Four flexible wipers on a vacuum robot's roller sweep grit from hard floors, which makes 400,000 a year. Each stands in a straight slot in the roller's core. Measured from the roller's axis, the slot's floor is at 9.4 mm and its mouth at 12 mm; it is 66.2 mm long, 1.56 mm wide and skewed by 8 degrees to the axis. The roller turns at 1,200 rpm, and nothing on it may reach beyond a radius of 19 mm. The wiper should touch the floor evenly along its whole length and bend over cables and edges without tearing.

A flat strip of natural rubber, 1.5 mm thick and 66 mm long, fits the slot with a little room for adhesive. Natural rubber bends easily and resists tearing and abrasion. As the blade is flat, a steel-rule die cuts it from sheet, and no rubber mould is needed.

The outer edge can't be straight. The slot is skewed, so the blade's ends lie about 5 mm to the side of the roller's axis, and a straight edge would reach further out there than in the middle. The edge is therefore an arc, 18.9 mm above the level of the roller's axis in the middle and 18.1 mm at the ends. Turned round the axis, it stays at about 18.9 mm throughout, just inside the limit. Some 7 mm of it stands free of the slot and can bend.

The part in CadQuery (millimetres):

```python
"""Blade."""

import math
import cadquery as cq

ROLLER_D = 38
BLADE_SKEW = 8

BLADE_LENGTH, BLADE_T, BLADE_FOOT = 66, 1.5, 9.4


def blade_shape():
    half, r = BLADE_LENGTH / 2, ROLLER_D / 2 - 0.1
    end = math.sqrt(r ** 2 - (half * math.sin(math.radians(BLADE_SKEW)) + BLADE_T / 2) ** 2)
    return (
        cq.Workplane("XY")
        .moveTo(-half, BLADE_FOOT)
        .lineTo(half, BLADE_FOOT)
        .lineTo(half, end)
        .threePointArc((0, r), (-half, end))
        .close()
    )


result = blade_shape().extrude(BLADE_T / 2, both=True)
```
